A sheet-steel guard wraps round the back of a warehouse truck and shields its scanner. It needs a lid, flush with its upper edge. Plan datum: centreline x = 0, y = 0 at the fork heel, rearward negative.

The guard's inner wall runs straight through (±400, −560), (±400, −849), (±283, −1,032) and (±44, −1,122), with 4 mm bend radii. The truck's body inside it has sides at x ±400 and two rear faces that slope from y −818 at the sides to −853 at the centre, with radii of 125 at the corners and 600 at the middle. A fixed steering bracket, 132 wide with a round end, sticks out through the lid's level as far as y −928.

The guard is pulled off rearward for service and may sit 1.5 mm out of place. No load but its own weight. Yearly need: 100.

The lid closes the gap between guard and body, and holds the guard's wall in shape. It is a flat laser-cut blank of 3.04 mm S235, which is thick enough to weld without much distortion and needs no bends.

Its outer edge follows the guard's inner wall, with the same 4 mm corners, so it drops in and locates itself for welding.

Towards the body it keeps 7 clear, well over the 1.5 that the guard may be out of place. Round the steering bracket it has a slot 136 wide with a round end. That leaves 2, the tightest spot, and still more than 1.5. The slot is open toward the truck, and the guard still pulls off rearward.

The two side arms narrow as the body's corners approach the wall. They are cut off at y −765, still about 8 wide, rather than run out to a point. A 72 x 30 opening lies near the rear.

The model, in FreeCAD:

```python
"""Guard top."""

import math
import FreeCAD as App
import Part
from FreeCAD import Vector

T3 = 3.04
T8 = 7.94
HALF = 400
BULKHEAD_Y = -522
BULKHEAD_REAR = BULKHEAD_Y - T8
SKIRT_CORNER_Y, SKIRT_BOW, SKIRT_RADIUS, SKIRT_NOSE_RADIUS = -818, 5, 125, 600
SKIRT_NOSE_Y = SKIRT_CORNER_Y - HALF * math.tan(math.radians(SKIRT_BOW))
NOSE_W = 132
NOSE_REAR = -928
GUARD_PLAN = [(HALF + T3, -560), (HALF + T3, -850), (285, -1035), (45, -1125)]
SCANNER_Y = -1070


def outline(*points):
    """A closed face through (u, v) corners; (u, v, r) rounds that corner."""
    spots, marks = [Vector(p[0], p[1], 0) for p in points], []
    for k, point in enumerate(points):
        here = spots[k]
        if len(point) < 3 or not point[2]:
            marks.append((here, None, here))
            continue
        back = (spots[k - 1] - here).normalize()
        on = (spots[(k + 1) % len(spots)] - here).normalize()
        half = back.getAngle(on) / 2
        reach, rise = point[2] / math.tan(half), point[2] / math.sin(half) - point[2]
        marks.append((here + back * reach, here + (back + on).normalize() * rise, here + on * reach))
    edges = []
    for (start, middle, end), following in zip(marks, marks[1:] + marks[:1]):
        if middle is not None:
            edges.append(Part.Arc(start, middle, end).toShape())
        if (following[0] - end).Length > 1e-4:
            edges.append(Part.LineSegment(end, following[0]).toShape())
    return Part.Face(Part.Wire(edges))


def oblong(u, v, radius=0):
    """A rectangle between the limits u and v."""
    return outline((u[0], v[0], radius), (u[1], v[0], radius), (u[1], v[1], radius), (u[0], v[1], radius))


def inset(path, by):
    """An open path moved to its left."""
    spots = [Vector(p[0], p[1], 0) for p in path]
    lefts = [Vector(0, 0, 1).cross((b - a).normalize()) for a, b in zip(spots, spots[1:])]
    moved = [p + (m + n) * (by / (1 + m.dot(n))) for p, m, n in zip(spots, lefts[:1] + lefts, lefts + lefts[-1:])]
    return [(p.x, p.y) for p in moved]


def slab(face, start, end):
    """Extrudes a face in the XY plane, between two heights."""
    return face.translated(Vector(0, 0, start)).extrude(Vector(0, 0, end - start))


def block(x, y, z, radius=0):
    return slab(oblong(x, y, radius), *z)


def skirt_path():
    return [(-HALF, BULKHEAD_REAR), (-HALF, SKIRT_CORNER_Y), (0, SKIRT_NOSE_Y), (HALF, SKIRT_CORNER_Y), (HALF, BULKHEAD_REAR)]


def skirt_plan(inward=0.0):
    """The plan of the drive bay, that far inside the skirt's outer face."""
    radii = [0, SKIRT_RADIUS - inward, SKIRT_NOSE_RADIUS - inward, SKIRT_RADIUS - inward, 0]
    return outline(*[(*p, r) for p, r in zip(inset(skirt_path(), inward), radii)])


def guard_path():
    return [(-x, y) for x, y in GUARD_PLAN] + GUARD_PLAN[::-1]


def guard_plate(gap):
    """What lies between the guard's wall and the skirt."""
    path = inset(guard_path(), T3)
    plan = outline((path[0][0], -765), *[(*p, 4) for p in path[1:-1]], (path[-1][0], -765))
    return slab(plan, 0, T3).cut(slab(skirt_plan(-gap), 0, T3))


part = guard_plate(7)
part = part.cut(block((-NOSE_W / 2 - 2, NOSE_W / 2 + 2), (NOSE_REAR - 2, -700), (0, T3), NOSE_W / 2 + 2))
part = part.cut(block((-36, 36), (SCANNER_Y - 42, SCANNER_Y - 12), (0, T3), 4))

result = part.removeSplitter()
Part.show(result)
```
